- Purpose: a straight, flat bed for a guide rail on the front of a welded bridge beam. Two pieces lie end to end under each rail.
- Datum: the rail's centreline, and the beam's middle lengthwise.
- Rail: 23 wide, 2,620 long, held by M6 screws at 60 mm pitch, the first 30 mm from the beam's middle. They reach 7 mm below the rail.
- Beam: raw 200 mm square tube. Its flat face ends 14 mm outside the rail's centreline.
- Room: a stop block stands 28 mm inside the centreline, and a post 1,332 mm from the beam's middle.
- The guide blocks run 5.5 mm above the rail's base.
- Load: up to 4 kN pulling one rail off, through two 84 mm blocks at 124 mm centres.
- 80 a year.

A raw tube is neither flat nor straight enough for a profile rail, so the accuracy has to be cut after welding. Each seat is a 1,320 mm length of S235 flat bar, welded to the beam. Once the beam is straightened and stress-relieved, 5.5 mm is milled off for the rail. That stock absorbs the distortion.

The finished bed is 9.5 mm thick, so the screws' 7 mm of thread is fully used. The two blocks cover 208 mm, which holds at least three screws: about 1.3 kN each, small for M6.

A shoulder along the inner edge, 6 wide and 2 high, gives the rail a line to bear against, and stays 3.5 mm below the blocks. The bar is 30 mm wide and ends 12.5 mm outside the centreline, still on the tube's flat. With 22 threads at 60 mm, the pitch carries on across the joint.

The model, in FreeCAD:

```python
"""X seat. The rail bears against the shoulder.

The origin lies on the beam's face, under the rail's centreline, at the bar's own middle: 660 mm from the beam's middle.
"""

import FreeCAD as App
import Part
from FreeCAD import Vector

Z = Vector(0, 0, 1)
RAIL_W = 23
RAIL_PITCH = 60
X_SEAT = (25, 9.5)
X_SEAT_L, X_SEAT_W, X_SHOULDER = 1320, 30, (6, 2)  # two bars lie end to end under each rail


def row(count, pitch):
    return [(k - (count - 1) / 2) * pitch for k in range(count)]


def rail_row(length):
    return row(int(length - 20) // RAIL_PITCH + 1, RAIL_PITCH)


def bore(d, depth, way, at):
    return [Part.makeCylinder(d / 2, depth, p, way) for p in at]


X_SEAT_TAPS = bore(6, X_SEAT[1], -Z, [Vector(x, 0, X_SEAT[1]) for x in rail_row(X_SEAT_L)])

edge = -RAIL_W / 2 - X_SHOULDER[0]
corner = Vector(-X_SEAT_L / 2, edge, 0)
seat = Part.makeBox(X_SEAT_L, X_SEAT_W, X_SEAT[1], corner)
shoulder = Part.makeBox(X_SEAT_L, X_SHOULDER[0], X_SEAT[1] + X_SHOULDER[1], corner)
part = seat.fuse(shoulder).removeSplitter()
part = part.cut(X_SEAT_TAPS)

result = part
Part.show(result)
```
